Technicians must see from a relay's front that its contacts have really moved: at least 1.5 mm of colour in a window, and none when off. The contact carrier drives this indicator through two 1.0 mm holes in cheeks 16.0 mm apart, which move 0.66 mm to the rear; ramps in the cheeks, 16.9 apart at the front edge and 16.4 at the holes, let the part in from the front. From the holes' axis at rest, the cover has upright grooves 1.2 wide, centred 3.04 forward and running from 6.7 to 3.8 below, in side ribs 17.2 apart between walls 18.8 apart, and a clear roof 19.1 above. Seen through that roof, the window starts 0.44 forward, runs 3.0 to the rear and spans 3.9 to 8.3 mm left of centre; the cover's front wall is 3.7 forward at the grooves and 3.4 at the roof, and until the cover is on, only a base rib 2.3 forward, ending 5.3 below, can prop the part, of which 2,000,000 a year are needed for 55 °C air.

A movement of 0.66 mm is too small to show, so the flag is a lever. A 1.1 mm rod across its foot turns and slides in the cover's grooves, about 5.5 mm below the driven pins, and the tip is 24.4 mm above the rod. The tip therefore moves 0.66 × 24.4 / 5.5 = 2.9 mm. It rests 0.9 mm short of the window, so it is hidden when off and shows 2.0 mm when on.

I mould it in orange PA6 V0, tough enough to be sprung into place. The pins are 0.9 mm thick and stand 0.7 mm out from two side arms, with bevelled ends that lead them into the carrier.

The plate is 0.8 mm thick. Only one mast, 4.1 mm wide, rises to the window; the other side stops just above its pin. The plate's foot overlaps the base rib by 0.4 mm in height, enough to keep it upright until the cover is on.

The part in CadQuery (millimetres):

```python
"""Flag at rest, in the relay's axes: X to the rear, Y to the left as one faces the cover's front wall, Z up.
The axis of the carrier's holes lies at X -8.76, Z 23.47."""

import cadquery as cq

FLAG_WINDOW, FLAG_WINDOW_SIZE = (-7.7, 6.1), (3.0, 4.4)
HINGE_X = -4.0
YOKE_TOP = 34.1
STROKE = 3.5
PIVOT = (HINGE_X, 0, YOKE_TOP)
REST = cq.Location(PIVOT) * cq.Location((0, 0, 0), (0, 1, 0), STROKE) * cq.Location(PIVOT).inverse
FLAG_T, FLAG_X, FLAG_W, FLAG_TOP = 0.8, -12.0, 15.8, 42.2
FLAG_HIDDEN = 0.9  # at rest the tip lies so far behind the window's edge; it travels 2.9
MAST_Y, BAR_TOP, STUB_Y, STUB_TOP = 3.8, 21.0, -6.3, 24.8
ROD_X, ROD_Z, ROD_D, ROD_L = -11.8, 17.8, 1.1, 18.3
DRIVE_AT, DRIVE_D, DRIVE_L = (-8.1, 0, 23.2), 0.9, 0.7
DRIVE_BEVEL = 0.3
DRIVE = cq.Vector((REST * cq.Location(DRIVE_AT)).toTuple()[0])


def corner(y, z):
    """Selects the plate's edge at a corner of its outline."""
    return cq.selectors.NearestToPointSelector((FLAG_X + FLAG_T / 2, y, z))


back, side = FLAG_X + FLAG_T, FLAG_W / 2
tip, pin_end = FLAG_WINDOW[0] - FLAG_WINDOW_SIZE[0] / 2 - FLAG_HIDDEN, side + DRIVE_L

flag = (
    cq.Workplane("YZ", origin=(FLAG_X, 0, 0))
    .polyline([(-side, ROD_Z), (side, ROD_Z), (side, FLAG_TOP), (MAST_Y, FLAG_TOP), (MAST_Y, BAR_TOP),
               (STUB_Y, BAR_TOP), (STUB_Y, STUB_TOP), (-side, STUB_TOP)])
    .close()
    .extrude(FLAG_T)
    .edges(corner(MAST_Y, BAR_TOP)).fillet(1)
    .edges(corner(STUB_Y, BAR_TOP)).fillet(1)
    .edges(corner(STUB_Y, STUB_TOP)).fillet(0.4)
)

# the tip that shows
flag = flag.union(
    cq.Workplane("XY", origin=(back, MAST_Y, FLAG_TOP - FLAG_T))
    .box(tip - back, side - MAST_Y, FLAG_T, centered=False)
)
flag = flag.faces(">Z").edges("<X").chamfer(0.5)  # lead-in for the cover's rim

# arms
arm = (
    cq.Workplane("XZ", origin=(0, side, 0))
    .polyline([(back, ROD_Z + 0.4), (DRIVE.x + 0.6, BAR_TOP - 0.6), (DRIVE.x + 0.6, DRIVE.z + 0.7), (back, DRIVE.z + 1.2)])
    .close()
    .extrude(FLAG_T)
)

# pins that clip into the carrier
pin = cq.Workplane("XZ", origin=(DRIVE.x, side, DRIVE.z)).circle(DRIVE_D / 2).extrude(-DRIVE_L)

# their bevels
bevel = (
    cq.Workplane("XY", origin=(0, 0, DRIVE.z))
    .polyline([(DRIVE.x, pin_end), (DRIVE.x + DRIVE_D, pin_end - 2 * DRIVE_BEVEL), (DRIVE.x + DRIVE_D, pin_end)])
    .close()
    .extrude(DRIVE_D, both=True)
)
arm = arm.union(pin.cut(bevel))

rod = cq.Workplane("XZ", origin=(ROD_X, ROD_L / 2, ROD_Z)).circle(ROD_D / 2).extrude(ROD_L)

result = flag.union(arm).union(arm.mirror("XZ")).union(rod)
```
